Design one of the two side walls of a tapered box that supports a robot's beam. x runs from the riser's middle, z from its top.

- Welded edges: beam underside at z = 540, x = -2,187 to 445, broken by a window from x = -1,313 to -1,170, down to z = 485; foot at z = 24, x = -460 to 445; a bent floor through (-460, 24), (-460, 190), (-2,187, 371) and (-2,187, 540), with outside radii of 16 mm at the knee and 24 mm at the nose.
- It carries a control box of about 40 kg, which spans x = -640 to 280 and z = 180 to 510 and stands 8 mm off the wall, on M8 screws at (-590, 485), (230, 470), (-590, 240), (-320, 235); a plug bracket on M8 at (-900, 300), (-690, 300), (-420, 140), (-320, 140); an air regulator on M6 at (351, 420), (435, 420).
- Hand access near (0, 240), under a 540 x 277 mm cover with M6 screws at x = 0 and ±255, z = 116.5 and 363.5. The other wall has the same opening and cover, with nothing in front.
- Bending: 19 kN m at x = -460, falling to 12 kN m at x = -1,240, shared by both walls.

Sixty a year, painted, indoors.

This wall is both a beam web and a mounting board, so one laser-cut plate of 8 mm S235 does both jobs. The laser cuts the taper and the openings in one setting.

At x = -460 the web is 350 mm high. Even if the two webs carried all 19 kN m without beam or floor, the stress would be 19,000,000/(2 x 8 x 350²/6) = 58 MPa. Towards the nose the moment falls, and the height falls with it to 169 mm.

The plate is thick enough to tap: M8 gets 8 mm of thread, one diameter, which suits a 40 kg box on four screws. No nuts are then needed inside the closed support.

The access opening is 470 x 207 mm with 25 mm corners, which leaves a 35 mm rim under the cover for its six M6 threads. Once the control box hangs, this wall gives no hand access: the box covers the opening down to z = 180 and hides the cover's upper three screws, with only 8 mm behind it. This opening therefore serves only until the box is hung, and its cover goes on first, with all six screws. From then on, hands go in through the 470 x 207 mm opening in the other wall. From that wall's outer face to this wall's inner face is 167 + 159 = 326 mm, within an arm's reach, so the full width of the support stays accessible. A notch 143 mm wide and 55 mm deep interrupts the top edge around x = -1,240. It leaves 213 mm of height and so the highest stress, 12,000,000/(2 x 8 x 213²/6) = 99 MPa by the same reckoning.

CAD program (CadQuery, mm):

```python
"""Rear web."""

import cadquery as cq

FLANGE = 24
WEB_T, WEB_IN, NOSE_X, NOSE_Z, KNEE_X, KNEE_Z, HEEL_X, FLOOR_R = 8, 159, -2187, 371, -460, 190, 445, 16
WEB_OUT = WEB_IN + WEB_T
WINDOW_X, WINDOW_Z = (-1313, -1170), 485
HATCH = (540, 277)
HATCH_Z = 240
BEAM_Z = (540, 740)
REGULATOR_AT = (395, 235, 500)

# Screw places as (x, z)
HATCH_SCREWS = [
    (x, HATCH_Z + z)
    for x in (-(HATCH[0] / 2 - 15), 0, HATCH[0] / 2 - 15)
    for z in (-(HATCH[1] / 2 - 15), HATCH[1] / 2 - 15)
]
BOX_SCREWS = [(-590, 485), (230, 470), (-590, 240), (-320, 235)]
RACK_PLATE_SCREWS = [(-900, 300), (-690, 300), (-420, 140), (-320, 140)]
REGULATOR_SCREWS = [(REGULATOR_AT[0] - 2 + dx, 420) for dx in (-42, 42)]


def corner(x, z):
    """Selects the edge through the web's thickness at a corner of its outline."""
    return cq.selectors.NearestToPointSelector((x, WEB_IN + WEB_T / 2, z))


top = BEAM_Z[0]
web = (
    cq.Workplane("XZ", origin=(0, WEB_OUT, 0))
    .polyline([
        (HEEL_X, FLANGE),
        (HEEL_X, top),
        (WINDOW_X[1], top),
        (WINDOW_X[1], WINDOW_Z),
        (WINDOW_X[0], WINDOW_Z),
        (WINDOW_X[0], top),
        (NOSE_X, top),
        (NOSE_X, NOSE_Z),
        (KNEE_X, KNEE_Z),
        (KNEE_X, FLANGE),
    ])
    .close()
    .extrude(WEB_T)
)
web = web.edges(corner(WINDOW_X[1], WINDOW_Z)).fillet(8)
web = web.edges(corner(WINDOW_X[0], WINDOW_Z)).fillet(8)
web = web.edges(corner(NOSE_X, NOSE_Z)).fillet(FLOOR_R + WEB_T)
web = web.edges(corner(KNEE_X, KNEE_Z)).fillet(FLOOR_R)

hatch_opening = (
    cq.Workplane("XZ", origin=(0, WEB_OUT, HATCH_Z))
    .rect(HATCH[0] - 70, HATCH[1] - 70)
    .extrude(WEB_T)
    .edges("|Y")
    .fillet(25)
)
m6_holes = (
    cq.Workplane("XZ", origin=(0, WEB_OUT, 0))
    .pushPoints(HATCH_SCREWS + REGULATOR_SCREWS)
    .circle(6 / 2)
    .extrude(WEB_T)
)
m8_holes = (
    cq.Workplane("XZ", origin=(0, WEB_OUT, 0))
    .pushPoints(BOX_SCREWS + RACK_PLATE_SCREWS)
    .circle(8 / 2)
    .extrude(WEB_T)
)

result = web.cut(hatch_opening).cut(m6_holes).cut(m8_holes)
```
